Inside a robot arm's shoulder, motion goes from an input pinion to an output wheel on the same axis, and this piece links them at 7.37:1 overall. It turns on a steel dowel of 2 mm, parallel to that axis and 10.55 mm from it. Both mates have module 0.8 and 20 degrees.

With z along the axis, the pinion has 7 teeth, shift +0.5 and a 7.5 mm tip circle, from z = −7.5 to −2.6. The wheel has 19 teeth, shift −0.1 and a 16.7 mm tip circle, from z = −2.2 to 6.1. Walls stand at z = −7 and 6.4. Round the dowel there is a radius of 8.6 mm free up to z = −2.8, and 4.6 mm beyond. The output tooth force reaches 25 N, with grease. Yearly need: 50.

Since 7.37 is (19/7)², two like stages do it: a wheel of 19 teeth for the input and a pinion of 7 for the output, made in one piece so that no joint between them carries torque. The shifts mirror those of the mates, −0.1 and +0.5.

The wheel is 3.8 mm wide. The pinion takes the remaining length, 9.2 mm, because it carries the larger force. On the output wheel's 8.3 mm face, 25 N gives about 16 MPa at the root with a form factor of 0.24. Solid PLA bears that for a lift, but would creep if it were held there for long.

The whole is 13 mm long and has 0.4 mm of end play between the walls. A 2.2 mm bore runs on the dowel and leaves 0.95 mm under the pinion's roots. It prints wheel down, so tooth bending stays within the layers.

CAD program (CadQuery, mm):

```python
"""Counter gear."""

import math
import cadquery as cq

END_PLAY = 0.4
SLIP = 0.2
LEAD_IN, EDGE_BREAK = 0.5, 0.3
BEAM = 20
TRAIN_MODULE, TRAIN_BACKLASH, TRAIN_CLEARANCE, TRAIN_ROOT_R = 0.8, 0.2, 0.15, 0.4
PINION_TEETH, PINION_SHIFT, PINION_TIP_D = 7, 0.5, 7.5
WHEEL_TEETH, WHEEL_SHIFT, WHEEL_TIP_D = 19, -0.1, 16.7
TRAIN_CENTRES = 10.55  # drawn close, since the load parts the gears by their journals' play
ROOM_WALL, GEAR_COVER_T = 3, 3.6  # at its near and its far end
ROOM_FROM, ROOM_TO = ROOM_WALL - BEAM / 2, BEAM / 2 - GEAR_COVER_T
WHEEL_FACE = 3.8  # of the first stage; the second takes the rest of the room
WHEEL_TO = ROOM_FROM + END_PLAY / 2 + WHEEL_FACE
COUNTERSHAFT_D = 2
COUNTERSHAFT_BORE_R = (COUNTERSHAFT_D + SLIP) / 2  # the gear turns on the dowel with this play
GEAR_PRESSURE = 20


def polar(r, angle):
    return (r * math.cos(angle), r * math.sin(angle))


def gear_tooth(module, teeth, tip, backlash, shift=0.0):
    """One involute flank, from the base circle to the tip, as radii and angles from the tooth's middle."""
    alpha, pitch_d = math.radians(GEAR_PRESSURE), module * teeth
    base = pitch_d / 2 * math.cos(alpha)
    half = (module * (math.pi / 2 + 2 * shift * math.tan(alpha)) - backlash / 2) / pitch_d + math.tan(alpha) - alpha
    flank = []
    for k in range(6):
        r = base + (tip - base) * k / 5
        roll = math.acos(base / r)
        flank.append((r, half - math.tan(roll) + roll))
    return flank


def train_gear(z, teeth, shift, tip_d, mate_tip_d):
    """The outline of a gear of the shoulder at the height z, with a tooth along +y."""
    root = TRAIN_CENTRES - mate_tip_d / 2 - TRAIN_CLEARANCE
    flank = gear_tooth(TRAIN_MODULE, teeth, tip_d / 2, TRAIN_BACKLASH, shift)
    half, pitch = flank[0][1], 2 * math.pi / teeth

    # the root fillet runs from the root circle to the radial foot of the flank
    lean = math.asin(TRAIN_ROOT_R / (root + TRAIN_ROOT_R))
    foot = (root + TRAIN_ROOT_R) * math.cos(lean)
    side = half + lean

    gear = cq.Workplane("XY", origin=(0, 0, z)).moveTo(*polar(root, math.pi / 2 - pitch + side))
    for k in range(teeth):
        middle = math.pi / 2 + k * pitch
        rising = [polar(r, middle - angle) for r, angle in flank]
        falling = [polar(r, middle + angle) for r, angle in reversed(flank)]
        gear = (
            gear.threePointArc(polar(root, middle - pitch / 2), polar(root, middle - side))
            .tangentArcPoint(polar(foot, middle - half), relative=False)
            .lineTo(*rising[0])
            .spline(rising[1:], includeCurrent=True)
            .lineTo(*falling[0])
            .spline(falling[1:], includeCurrent=True)
            .lineTo(*polar(foot, middle + half))
            .tangentArcPoint(polar(root, middle + side), relative=False)
        )
    return gear.close()


def pinion(start, end):
    """The teeth are chamfered at the end, where they slide into mesh."""
    reach = PINION_TIP_D / 2 + LEAD_IN
    lead_in = (
        cq.Workplane("XZ")
        .polyline([(reach - 2 * LEAD_IN, end), (reach, end - 2 * LEAD_IN), (reach, end)])
        .close()
        .revolve(360, (0, 0, 0), (0, 1, 0))
    )
    outline = train_gear(start, PINION_TEETH, PINION_SHIFT, PINION_TIP_D, WHEEL_TIP_D)
    return outline.extrude(end - start).cut(lead_in)


# the first stage's wheel and the second's pinion in one, which turns on the countershaft
start, end = WHEEL_TO - WHEEL_FACE, ROOM_TO - END_PLAY / 2
wheel = train_gear(start, WHEEL_TEETH, WHEEL_SHIFT, WHEEL_TIP_D, PINION_TIP_D).extrude(WHEEL_FACE)
bore = cq.Workplane("XY", origin=(0, 0, start)).circle(COUNTERSHAFT_BORE_R).extrude(end - start)
gear = wheel.union(pinion(WHEEL_TO, end)).cut(bore)

result = (
    gear.edges("%CIRCLE")
    .filter(lambda e: abs(e.radius() - COUNTERSHAFT_BORE_R) < 0.01)
    .chamfer(EDGE_BREAK)
)
```
